Eleven endless type bands in a hand stamp need a firm backing where they print. This part provides it, between two legs.

The legs are 2.5 mm thick, with inner faces 116 mm apart. Each foot has a notch 10.4 mm wide, open downward; its floor is the height datum. Paper lies 6.9 mm below it. Lined band and type are 5.4 mm thick together.

The bands are 7.6 mm wide and cover 107.3 mm. Their blocks are 10.4 mm long, with bending webs of 2.8 mm between them, and characters are 9.5 mm high. Behind each block is a cross rib 1.1 mm high, with a 1 mm crest and 1.5 mm side radii. It must click home here, yet slide out when the band is moved on. Each band pulls upward with 8 N.

Printing adds up to 250 N from below, all of it on an end band, 50 mm from the middle, when the stamp is rocked. Nothing may shift sideways. We build 10,000 a year.

The underside must lie 6.9 − 5.4 = 1.5 mm below the notch floors, so 1.5 mm sheet with flat end tongues fits directly. I use chromed DC01 from a progressive die, with the flanges formed over a mandrel.

A flat strip would see about 680 MPa at 250 N. Flanges make it a channel 11 mm high, with about 65 MPa and 0.07 mm of sag at 250 + 88 N. The 10 mm flat backs a whole character, and the webs bend round 2.25 mm corners.

An embossed groove, 1.1 mm deep with a 2.4 mm floor, seats the ribs. Its 45° sides and rounded edges let them slide out.

The 10 mm tongues are 0.2 mm clear on each side. In a level print each takes half the load, 169 N, and may see 169 × 3.5 / 3.75 = 158 MPa. When the stamp is rocked, one takes 44 + 250 × 108 / 116 = 277 N and may see 277 × 3.5 / 3.75 = 258 MPa. DC01 may yield from 140 MPa, so both need a test, the rocked print first. Outside the legs they turn up and lean in to 0.2 mm from them, which locates the bridge sideways. The bands hold it up.

The model, in FreeCAD:

```python
"""Bridge. A channel that backs the printing row; its tongues lie in the legs' notches and turn up outside them.

z = 0 is the underside, 1.5 mm below the notch floors.
"""

import FreeCAD as App
import Part
from FreeCAD import Vector

RIB_H = 1.1
FRAME_W = 121
BRIDGE_L, BRIDGE_H, BRIDGE_T, BRIDGE_R = 114, 11, 1.5, 0.75
BRIDGE_W = 14.5  # its flat backs a character's whole height, and the webs lie on its corners
GROOVE_L, GROOVE_W, GROOVE_R = 110, 2.4, 0.75  # floor and edge of the embossed groove that seats the ribs
TAB_L, TAB_R, TAB_ANGLE, TAB_GAP = 6, 3, 97, 0.2  # the tabs lean in to the legs
CORNER_R = BRIDGE_R + BRIDGE_T
TONGUE_W = BRIDGE_W - 2 * CORNER_R
TAB_X = FRAME_W / 2 + TAB_GAP  # where the tab's bend begins
EPS = 0.01


def trough(width, z, radius):
    """A block from z up to the channel's rim, with its two long lower edges rounded."""
    block = Part.makeBox(BRIDGE_L, width, BRIDGE_H - z, Vector(-BRIDGE_L / 2, -width / 2, z))
    edges = [
        e for e in block.Edges
        if abs(e.CenterOfMass.x) < EPS and abs(e.CenterOfMass.z - z) < EPS
    ]
    return block.makeFillet(radius, edges)


channel = trough(BRIDGE_W, 0, CORNER_R)
inside = trough(BRIDGE_W - 2 * BRIDGE_T, BRIDGE_T, BRIDGE_R)
tongue = Part.makeBox(2 * TAB_X, TONGUE_W, BRIDGE_T, Vector(-TAB_X, -TONGUE_W / 2, 0))

bend_axis = Vector(TAB_X, 0, CORNER_R)
section = Part.Face(Part.makePolygon([
    Vector(TAB_X, -TONGUE_W / 2, 0),
    Vector(TAB_X, TONGUE_W / 2, 0),
    Vector(TAB_X, TONGUE_W / 2, BRIDGE_T),
    Vector(TAB_X, -TONGUE_W / 2, BRIDGE_T),
    Vector(TAB_X, -TONGUE_W / 2, 0),
]))
bend = section.revolve(bend_axis, Vector(0, -1, 0), TAB_ANGLE)

tab = Part.makeBox(TAB_L, TONGUE_W, BRIDGE_T, Vector(TAB_X, -TONGUE_W / 2, 0))
tab_corners = [
    e for e in tab.Edges
    if e.CenterOfMass.x > TAB_X + TAB_L - EPS and abs(e.CenterOfMass.z - BRIDGE_T / 2) < EPS
]
tab = tab.makeFillet(TAB_R, tab_corners)
tab.rotate(bend_axis, Vector(0, -1, 0), TAB_ANGLE)
heel = bend.fuse(tab)

bridge = channel.cut(inside).multiFuse([tongue, heel, heel.mirror(Vector(0, 0, 0), Vector(1, 0, 0))])
bridge = bridge.removeSplitter()

# the embossed groove
end_x = (GROOVE_L - GROOVE_W) / 2
top_r = GROOVE_W / 2
base_r = top_r + RIB_H
middle = Part.Face(Part.makePolygon([
    Vector(-end_x, -base_r, 0),
    Vector(-end_x, base_r, 0),
    Vector(-end_x, top_r, RIB_H),
    Vector(-end_x, -top_r, RIB_H),
    Vector(-end_x, -base_r, 0),
])).extrude(Vector(2 * end_x, 0, 0))
end = Part.makeCone(base_r, top_r, RIB_H, Vector(0, 0, 0), Vector(0, 0, 1), 180)
end.rotate(Vector(0, 0, 0), Vector(0, 0, 1), -90)
end.translate(Vector(end_x, 0, 0))
groove = middle.multiFuse([end, end.rotated(Vector(0, 0, 0), Vector(0, 0, 1), 180)]).removeSplitter()

bridge = bridge.fuse(groove.translated(Vector(0, 0, BRIDGE_T))).cut(groove).removeSplitter()
groove_edges = [
    e for e in bridge.Edges
    if abs(e.CenterOfMass.x) < BRIDGE_L / 2
    and abs(e.CenterOfMass.y) < GROOVE_W
    and abs(e.CenterOfMass.z) < 0.1
]
result = bridge.makeFillet(GROOVE_R, groove_edges)
Part.show(result)
```
